- Winds a Ø0.8 fibre cord that passes across it, so that both strands come in at once from opposite sides.
- Datum: the gearhead's face, z outward. Shaft Ø6, 10 long, with a flat 2.5 from its axis between z = 3 and 10. The gearhead's pilot stands 2 high.
- The strands arrive at z = 17. One turn must take in about 30 mm of cord, both strands together.
- Outer support: a ball bearing with a 4 mm bore, from z = 22.5 to 26.5. It must push off by hand.
- Housing bore Ø13.2 as far as z = 12.5. A Ø6.5 hole in its nose gives access along the axis.
- The cord must not slip through when one strand is slack.
- Torque 0.3 N m; up to 56 N in each strand, in balance.
- 10 a year.

The cord rate sets the winding diameter: 2 × π × (4 + 0.8) = 30 mm a turn, so the pin is 4 mm thick. That also suits the bearing, and one diameter runs from the hub to the tip. It is turned slightly thinner, to between 3.98 and 3.99 mm, and still takes in 30 mm a turn. At 4.00 mm the pin could be 0.008 mm too thick for the bearing's bore of 3.992 to 4.000 mm, which then wouldn't push off by hand. The thinner pin leaves the bearing 0.002 to 0.020 mm of play.

It is turned from 303 stainless, which cuts cleanly at this size. The Ø12 hub is bored to 6.02 mm and leaves 3 mm of wall, enough thread for an M3 set screw on the shaft's flat.

The cord goes through a 1.5 mm cross hole at z = 17. Both mouths are countersunk to 2.6 mm, because a sharp edge would cut the fibre. An M2 thread runs in from the tip to that hole. A soft-tipped screw in it pinches the cord to 0.5 mm, and its key reaches it through the housing's nose. The first 5 mm are opened to 2.1 mm as a way for the screw.

The thread's core is drilled to full width only as far as z = 16.75, so that the drill's point stops just short of the cross hole's far wall at z = 16.25. Drilled to z = 16, it would sink that wall by 0.25 mm. The screw would then leave 0.75 mm for a cord of 0.8 mm and hardly grip it. The thread ends at z = 17.5, which leaves 0.75 mm for the lead of a bottoming tap. The screw's soft tip stands 1 mm ahead of its thread and so still reaches the cord.

The part in FreeCAD (millimetres):

```python
"""Spindle."""

import FreeCAD as App
import Part
from FreeCAD import Vector

LEAD_IN = 0.4
CORD_STATION = 17
SHAFT_D = 6
SHAFT_L = 10
SPINDLE_D, SPINDLE_HUB, SPINDLE_END, SET_SCREW_Z = 3.985, (12, 2.5, 12), 27, 6.5  # the pin is turned to 3.98 to 3.99, so that the bearing pushes off by hand
CORD_HOLE = 1.5
CORD_MOUTH = 2.6
CORD_PINCH = 0.5
CORD_SCREW = (2, 6)
CORD_SCREW_CORE = 1.6
CORD_SCREW_THREAD = 9.5  # the core hole goes 0.75 deeper, for the tap's lead
CORD_SCREW_WAY = (2.1, 5)
SPINDLE_BORE, SPINDLE_BORE_END, SET_SCREW = SHAFT_D + 0.02, SHAFT_L + 0.5, 3


def turned(*corners):
    """The section (radius, z) of a round piece, ready to revolve about Z."""
    points = [Vector(r, 0, z) for r, z in corners]
    return Part.Face(Part.makePolygon(points + points[:1]))


CORD_SEAT = CORD_STATION - CORD_HOLE / 2


def cord_mouths():
    return [Part.makeCone(0, CORD_MOUTH, CORD_MOUTH,
                          Vector(side * (SPINDLE_D - CORD_MOUTH) / 2, 0, CORD_STATION), Vector(side, 0, 0))
            for side in (1, -1)]


hub_d, start, end = SPINDLE_HUB
bore, tip = SPINDLE_BORE / 2, SPINDLE_D / 2
down = Vector(0, 0, -1)
top = Vector(0, 0, SPINDLE_END)

spindle = turned((bore, start), (hub_d / 2, start), (hub_d / 2, end), (tip, end), (tip, SPINDLE_END - LEAD_IN), (tip - LEAD_IN, SPINDLE_END),
                 (0, SPINDLE_END), (0, SPINDLE_BORE_END), (bore, SPINDLE_BORE_END)).revolve(Vector(0, 0, 0), Vector(0, 0, 1), 360)
spindle = spindle.cut(Part.makeCylinder(SET_SCREW / 2, hub_d, Vector(0, 0, SET_SCREW_Z), Vector(1, 0, 0)))

spindle = spindle.cut(Part.makeCylinder(CORD_HOLE / 2, 2 * SPINDLE_D, Vector(-SPINDLE_D, 0, CORD_STATION), Vector(1, 0, 0)))
for mouth in cord_mouths():
    spindle = spindle.cut(mouth)

spindle = spindle.cut(Part.makeCylinder(CORD_SCREW_WAY[0] / 2, CORD_SCREW_WAY[1], top, down))
spindle = spindle.cut(Part.makeCylinder(CORD_SCREW[0] / 2, CORD_SCREW_THREAD, top, down))
spindle = spindle.cut(Part.makeCylinder(CORD_SCREW_CORE / 2, SPINDLE_END - CORD_SEAT - CORD_PINCH, top, down))  # the drill's point just clears the cross hole's far wall

result = spindle.removeSplitter()
Part.show(result)
```
